- Ties the wheel rails of a floor scanner to the thin wall of its sensing head. One bar lies across the front, one across the rear.
- Datum: the wall's outer face, the head's top plane and its mid-plane.
- Wall: 3 mm sheet with 4.5 mm holes at ±45 and ±108 mm, 15 mm below the top plane, reached from inside.
- Rails: they lie on the top plane. Each is held by an M5 screw from above, 8 mm out from the wall at ±130 mm, with its tip up to 13.5 mm down.
- Load: each M5 screw pulls up with 450 N, and about 1,000 N in a jolt.
- Room: 14 mm out from the wall, 34 mm down, 380 mm across.
- Dirty, damp tanks. Yearly need: 80.

Sheet 3 mm thick can't hold the rails' screws, so a solid bar has to take threads from two directions. I use 6061 flat bar, 13 x 30 mm in section and 343 mm long.

From above there are two M5 threads, 15.5 mm deep, so a screw reaching 13.5 mm never bottoms. Toward the wall there are four M4 threads. They are 8.5 mm deep and blind, which leaves the outer face closed.

The outer wall screws sit 22 mm inboard of the rail screws. A jolt of 1,000 N over that distance gives 22 N m on a section of 1,950 mm3, or 11 MPa, so the 30 mm height is ample.

The outer corners at both ends are bevelled by 11 mm. Milling the ends, tapping in two set-ups and painting finish the bar, and the same part turned round serves front and rear.

The part in FreeCAD (millimetres):

```python
"""Cross bar."""

import FreeCAD as App
import Part
from FreeCAD import Vector

PITCH = {3: 0.5, 4: 0.7, 5: 0.8, 6: 1.0, 8: 1.25}
SIDE_THREAD = 8.5
DEEP_THREAD = 15.5
SIDES = (-1, 1)
HEAD_L = 134
HEAD_W = 343
CROSS_T, CROSS_H, CROSS_BEVEL_X, CROSS_BEVEL_Y = 13, 30, 11, 11
CROSS_SCREW_Y = (-108, -45, 45, 108)
RAIL_Y = 130
RAIL_SCREW_X = 75
X = Vector(1, 0, 0)
Z = Vector(0, 0, 1)


def holes(shape, points, way, d, depth):
    return shape.cut([Part.makeCylinder(d / 2, depth, Vector(*p), way) for p in points])


def tapped(shape, points, way, m, depth):
    """Blind threads, drilled three pitches deeper."""
    shape = holes(shape, points, way, m, depth)
    return holes(shape, points, way, m - PITCH[m], depth + 3 * PITCH[m])


def outline(corners):
    """A face through corners (x, y)."""
    points = [Vector(x, y, 0) for x, y in corners]
    return Part.Face(Part.makePolygon(points + points[:1]))


def cross_bar_outline():
    half = [(0, HEAD_W / 2), (CROSS_T - CROSS_BEVEL_X, HEAD_W / 2), (CROSS_T, HEAD_W / 2 - CROSS_BEVEL_Y)]
    return outline(half + [(x, -y) for x, y in reversed(half)])


bar = cross_bar_outline().extrude(Z * -CROSS_H)
bar = tapped(bar, [(RAIL_SCREW_X - HEAD_L / 2, s * RAIL_Y, 0) for s in SIDES], Z * -1, 5, DEEP_THREAD)
bar = tapped(bar, [(0, y, -CROSS_H / 2) for y in CROSS_SCREW_Y], X, 4, SIDE_THREAD)

result = bar
Part.show(result)
```
